A motor's rotor needs a carrier that holds its magnets on a robot joint's shaft and closes their magnetic circuit.

- Shaft: steel, 32 h6, seat 18 mm long. The carrier is slid on and bonded.
- Magnets: 20, glued on, 14.5 mm long, standing from 0.8 to 15.3 mm above the carrier's lower end. Their inner faces are curved to radius 17.03 mm.
- A plastic comb with a 34.2 mm bore is glued round the lower end first.
- Each magnet sends about 1 T through its 3.8 mm width; half of that turns each way.
- Torque 1.8 N m at peak, up to 5,000 rpm.
- It is gripped by its ends only, never by the magnets.
- It must not rust in store. 10,000 a year.

Magnets and shaft leave 1 mm of wall: 32 mm bore, 34 mm outside, with 0.03 mm of glue under the magnets. Half a magnet's flux, 1.9 T·mm, brings that wall to about 1.9 T, so it must be steel, and the steel shaft helps. I take S355, turned from tube and nickel plated against rust.

The bore is 32 +0.025/0 with the plating on, so it slides on the h6 shaft and leaves a thin bond. At 1.8 N m that bond bears 113 N over about 1,460 mm², 0.08 MPa.

A length of 15.5 mm lets both ends stand past the magnets, by 0.8 and 0.2 mm, so a flat clamp can't touch them. The lower end of the bore has a lead-in 0.4 wide and 0.7 long for the shaft; the upper end has a 0.25 mm chamfer. The outer edges are broken by 0.15 mm for the comb and the magnets.

The part in CadQuery (millimetres):

```python
"""Yoke. Carries the magnets and their flux; its bore is bonded to the joint's shaft."""

import cadquery as cq

ROTOR_BORE = 32  # H7 seat for the joint's shaft
ROTOR_L = 15.5
YOKE_D = 34
YOKE_EDGE = 0.15
YOKE_CHAMFER = 0.25
YOKE_LEAD_IN = (0.4, 0.7)  # wide, long

inner, outer = ROTOR_BORE / 2, YOKE_D / 2
yoke = (
    cq.Workplane("XZ")
    .polyline([(inner + YOKE_LEAD_IN[0], 0), (outer, 0), (outer, ROTOR_L), (inner, ROTOR_L), (inner, YOKE_LEAD_IN[1])])
    .close()
    .revolve(360, (0, 0, 0), (0, 1, 0))
)
yoke = yoke.edges(cq.selectors.RadiusNthSelector(-1)).chamfer(YOKE_EDGE)
yoke = yoke.faces(">Z").edges(cq.selectors.RadiusNthSelector(0)).chamfer(YOKE_CHAMFER)

result = yoke
```
